This is the top of a welded sheet-steel control cabinet, 808 mm wide and 355 deep, that stands in a dusty hall. It lies on the upper edges of the sides, the back and a door frame that stands 24 mm behind the front edge. It is welded to the sides and the door frame. Measured from the middle of the width and from the back edge, nine M20 cable glands, 25 mm across flats, sit in a row 212.5 mm forward, at 35 mm pitch from 15 mm left to 265 mm right. A hooded vent of 260 x 80 mm sits with its centre 200 mm left and 299.5 forward. Its two M4 screws are 236 mm apart, and the air passes through a 200 x 50 mm area. The cables only lean on their glands. Forty are needed a year.

Nothing heavy rests here, so the roof only has to close the box and hold glands and vent. A flat blank of 1.5 mm DC01, 808 x 355 mm, does that. The sides, back and door frame support it all round, so it needs no folds, and one laser cut makes outline and openings together.

The nine gland holes are 20.5 mm, which gives the M20 threads 0.5 mm of play and leaves 14.5 mm of sheet between holes. The vent opening is 200 x 50 mm with 5 mm corner radii. The vent's body overlaps it by 30 mm at each end and 15 mm along each side, so dust has no direct way in. Its screws have 4.5 mm holes. The outer corners are rounded to 3 mm.

The model, in FreeCAD:

```python
"""Cabinet roof.

Its underside lies on z = 0 and its back edge on y = 562.5, with y running forward.
x runs from the middle of the width to the right, as seen from behind the cabinet.
"""

import FreeCAD as App
import Part
from FreeCAD import Vector

WIDTH = 1835
SHORT_BAY = 820
SPACER = (30, 20, 6)
CABINET_DEEP = 355
CABINET_T = 1.5
CABINET_BACK = WIDTH / 2 - CABINET_DEEP
CABINET_W = SHORT_BAY - 2 * SPACER[2]
GLAND_D = 20
GLAND_Y = 775
GLAND_XS = range(265, -20, -35)
VENT_AT = (-200, 862)
VENT_HOLE = (200, 50)
VENT_PITCH = 236
CLEARANCE = {4: 4.5, 5: 5.5, 6: 6.6, 8: 9, 10: 11, 12: 12.5}


def both(half):
    return (-half, half)


def rounded_plate(at, width, deep, radius):
    corner = Vector(at[0] - width / 2, at[1] - deep / 2, 0)
    plate = Part.makeBox(width, deep, CABINET_T, corner)
    uprights = [e for e in plate.Edges if e.BoundBox.ZLength > CABINET_T / 2]
    return plate.makeFillet(radius, uprights)


def drill(shape, points, d, depth):
    down = Vector(0, 0, -1)
    return shape.cut([Part.makeCylinder(d / 2, depth, Vector(*p), down) for p in points])


def vent_screws(z, at=VENT_AT):
    return [(at[0] + x, at[1], z) for x in both(VENT_PITCH / 2)]


roof = rounded_plate((0, CABINET_BACK + CABINET_DEEP / 2), CABINET_W, CABINET_DEEP, 3)
roof = roof.cut(rounded_plate(VENT_AT, *VENT_HOLE, 5))
roof = drill(roof, vent_screws(CABINET_T), CLEARANCE[4], CABINET_T)
roof = drill(roof, [(x, GLAND_Y, CABINET_T) for x in GLAND_XS], GLAND_D + 0.5, CABINET_T)

result = roof
Part.show(result)
```
